- At each end of a shelter roof, the last rafter lies beyond the end of the eaves beam that carries the others. This piece ties neighbouring rafters together above the beam's line, so that the last one is held.
- Rafters: steel, 50 wide and 50 high, 540 mm from middle to middle. Measured from the last rafter's middle, the beam ends at 415 mm.
- A thin sheet is bonded across the rafters above and another below; both must lie flat over this piece too.
- Load at the last rafter: a fitter of 100 kg and about 150 N of roof, 1.13 kN together, downward.
- Dry space between the sheets, outdoor temperatures.
- 960 a year.

The piece works as a short cantilever over the end of the eaves beam: 1.13 kN × 415 mm = 470 N·m.

The two sheets fix its height at the rafters' 50 mm. A 50 × 50 × 2.5 box has a section modulus of about 6,780 mm³, so the stress is 69 MPa against a yield of 235 for S235. A flat bar on edge would do for strength but would give the bonded sheets hardly any face.

The clear gap between rafters is 540 - 50 = 490 mm, and the tube is sawn square to that length. Both ends are welded to the rafters' sides, which carries the bending moment across the joint, as bolts through thin walls would not without sleeves. Above and below, the welds fill the groove at the rafters' rounded corners and are ground flush, so that the sheets lie flat.

There are no holes. The frame is painted after welding and then closed by the sheets.

The part in CadQuery (millimetres):

```python
"""Noggin."""

import cadquery as cq

X = cq.Vector(1, 0, 0)
Y = cq.Vector(0, 1, 0)
ROOF_PANEL = 1130
RAFTER_W, RAFTER_H, RAFTER_WALL = 50, 50, 2.5
RAFTER_Y = [k * (ROOF_PANEL - RAFTER_W) / 2 for k in (-1, 0, 1)]


def box_tube(w, h, wall, way, start, end):
    """Hollow section, EN 10219, along x, y or z; w is the level side (along x if it stands upright)."""
    plane = cq.Plane(origin=way * start, xDir=Y if way == X else X, normal=way)
    corners = cq.selectors.ParallelDirSelector(way)
    outer = cq.Workplane(plane).rect(w, h).extrude(end - start).edges(corners).fillet(2 * wall)
    bore = (
        cq.Workplane(plane)
        .rect(w - 2 * wall, h - 2 * wall)
        .extrude(end - start)
        .edges(corners)
        .fillet(wall)
    )
    return outer.cut(bore)


result = box_tube(RAFTER_W, RAFTER_H, RAFTER_WALL, Y, RAFTER_W / 2, RAFTER_Y[-1] - RAFTER_W / 2)
```
